A lidar of 220 g hangs under the steel deck of a serving robot. Its screws go down into its top, where nobody can reach them once the deck is covered, yet a technician must be able to take it out from below. Design the piece between the two.

Datum: the lidar's scanning axis, y to the rear. The lidar's top is 62 mm wide, runs from y = −31 to 45, and hangs 2 mm below the deck. It has four M3 threads, 7 mm deep, at x = ±20 and y = 10 and 26. Over each of them the 3 mm deck has an 8 mm hole. The deck can be tapped M3 wherever this piece needs it. Indoor use, 2,000 a year.

The way out from below decides the layout. The lidar is first screwed to this plate on the bench, and the plate is then screwed up to the deck from underneath. The heads of the lidar's screws rise into the deck's 8 mm holes, so the plate still lies flat.

The 2 mm gap sets the thickness. An M3 by 6 screw then has 4 mm of thread in the lidar.

The deck's screws must be reached past the lidar, which is 62 mm wide. I put them at x = ±40, 9 mm outside its flanks, and 36 mm apart lengthways. With at least 6 mm of metal beyond their holes, the plate becomes 96 by 56 mm, with 5 mm corners. All eight holes are 3.4 mm.

The load is only 2 N, so plain sheet steel is ample. It is laser-cut, tumbled and powder-coated, with no bend.

CAD program (build123d, mm):

```python
"""Lidar plate. The lidar's scanning axis stands at x = 0, y = -190 here; z = 0 is the plate's underside, which lies on the lidar's top."""

from build123d import *

SHEET_T = 2
LIDAR_SCREWS = [(20, -164), (20, -180)]
LIDAR_PLATE, LIDAR_PLATE_Y, LIDAR_BOLTS = (96, 56), -176, (80, 36)
CLEAR = {2.2: 2.6, 3: 3.4, 3.5: 4, 4: 4.5, 5: 5.5, 6: 6.6, 8: 9}  # clearance holes; those for M3, M4, M5, M6 and M8 are ISO 273 medium
Z = Vector(0, 0, 1)
CUT = Mode.SUBTRACT
LOW = (Align.CENTER, Align.CENTER, Align.MIN)
FAR = 300


def mirrored(*points):
    return [(s * x, y) for x, y in points for s in (1, -1)]


def corners(x, y, about=(0, 0)):
    return [(about[0] + a * x, about[1] + b * y) for b in (-1, 1) for a in (1, -1)]


def facing(point, way):
    """A place whose z points along way."""
    return Plane(origin=point, z_dir=way).location


def rods(d, points, way, length, mode=Mode.ADD, tip=None):
    """Cylinders from points along way; cones, if the diameter at the tip is given."""
    with Locations(*[facing(p, way) for p in points]):
        if tip is None:
            Cylinder(d / 2, length, align=LOW, mode=mode)
        else:
            Cone(d / 2, tip / 2, length, align=LOW, mode=mode)


def bores(d, points, z=-FAR, length=2 * FAR):
    """Upright holes at the points x, y."""
    rods(d, [(x, y, z) for x, y in points], Z, length, CUT)


def rounded(size, radius, plane, less=0):
    with BuildSketch(plane) as outline:
        RectangleRounded(size[0] - 2 * less, size[1] - 2 * less, radius - less)
    return outline.sketch


LIDAR_HOLES = corners(LIDAR_BOLTS[0] / 2, LIDAR_BOLTS[1] / 2, (0, LIDAR_PLATE_Y))

with BuildPart() as plate:
    extrude(rounded(LIDAR_PLATE, 5, Plane((0, LIDAR_PLATE_Y, 0))), amount=SHEET_T)
    bores(CLEAR[3], mirrored(*LIDAR_SCREWS) + LIDAR_HOLES)

result = plate.part
```
